Two straps, back to back, make the forked handle of a small screw press. One hand holds it against the torque of the screws. This is the strap on the rivet's head side. Datums: the pivot axis, and the handle's middle plane, square to it.

- Pivot: a 6 mm rivet, free to pass through.
- At the pivot the strap's inner face lies 8.5 mm from the middle plane. The press's body lies in the fork out to 30.5 mm from the pivot, but supports the straps only within 7.5 mm of it.
- Further out the strap meets its partner on the middle plane, where the two are joined for good.
- A soft grip covers the joined part and ends 104.5 mm from the pivot.
- When folded, the strap's edge passes a screw head of 8.1 mm radius whose axis is 19.5 mm from the pivot.
- The hand's load on the pair is 175 N, square to the middle plane, 73 mm out.
- Rain and oil. Yearly need: 20,000.

A flat strip with one crank does this job, and at 20,000 a year a progressive die pierces, bends and parts it in one pass. The steel is S355, which welds well, zinc plated against rain.

The strip is 20 x 3 mm. Its edge, 10 mm from the pivot, clears the screw head by 1.4 mm when folded. Where the body's support ends, 7.5 mm out, the load bends the pair with 175 x 65.5 = 11.5 N m. Two straps bending separately take that at about 190 MPa, and the section through the pivot hole sees at most 310 MPa, below the 355 MPa yield.

The crank starts at 33 mm, so its bend begins just outside the body's reach. It drops 8.5 mm at 40 degrees, with inner radii of 6 mm, twice the thickness, so the strip does not crack. The tail then runs flat to 102 mm, which leaves the grip 2.5 mm to cover the end. Both ends are fully rounded, and the pivot hole is 6.2 mm.

The model, in FreeCAD:

```python
"""Strap."""

from math import radians, tan
import FreeCAD as App
import Part
from FreeCAD import Vector

PIVOT_D = 6.2
STRAP_W, STRAP_T, FORK_GAP = 20, 3, 17
CRANK_Y, CRANK_ANGLE, BEND_R = 33, 40, 6
STRAP_TIP = 102
FORK_W = FORK_GAP + 2 * STRAP_T
CRANK_RUN = FORK_GAP / 2 / tan(radians(CRANK_ANGLE))


def crank_line(t, end):
    """Corners (y, z) of a surface that lies t outside a strap's inner face, from the fork's end to y = end."""
    y, top = CRANK_Y + t * tan(radians(CRANK_ANGLE / 2)), FORK_GAP / 2 + t
    return [(-STRAP_W / 2, top), (y, top), (y + CRANK_RUN, t), (end, t)]


def edge_at(solid, corner):
    """The bend edge of a solid through a corner (y, z)."""
    point = Vector(0, *corner)
    return min(solid.Edges, key=lambda e: e.CenterOfMass.distanceToPoint(point))


inner = crank_line(0, STRAP_TIP)
outer = crank_line(STRAP_T, STRAP_TIP)

# Strap in side view, with concentric bends
points = [Vector(-STRAP_W / 2, y, z) for y, z in inner + outer[::-1]]
profile = Part.Face(Part.makePolygon(points + points[:1]))
strap = profile.extrude(Vector(STRAP_W, 0, 0))
strap = strap.makeFillet(BEND_R, [edge_at(strap, inner[1]), edge_at(strap, outer[2])])
strap = strap.makeFillet(BEND_R + STRAP_T, [edge_at(strap, outer[1]), edge_at(strap, inner[2])])

# Outline in plan view, with round ends and the pivot hole
r = STRAP_W / 2
y_end = STRAP_TIP - r
slot = Part.Wire([
    Part.LineSegment(Vector(r, 0, 0), Vector(r, y_end, 0)).toShape(),
    Part.Arc(Vector(r, y_end, 0), Vector(0, STRAP_TIP, 0), Vector(-r, y_end, 0)).toShape(),
    Part.LineSegment(Vector(-r, y_end, 0), Vector(-r, 0, 0)).toShape(),
    Part.Arc(Vector(-r, 0, 0), Vector(0, -r, 0), Vector(r, 0, 0)).toShape(),
])
outline = Part.Face(slot).extrude(Vector(0, 0, FORK_W))
outline = outline.cut(Part.makeCylinder(PIVOT_D / 2, FORK_W))

result = strap.common(outline).removeSplitter()
Part.show(result)
```
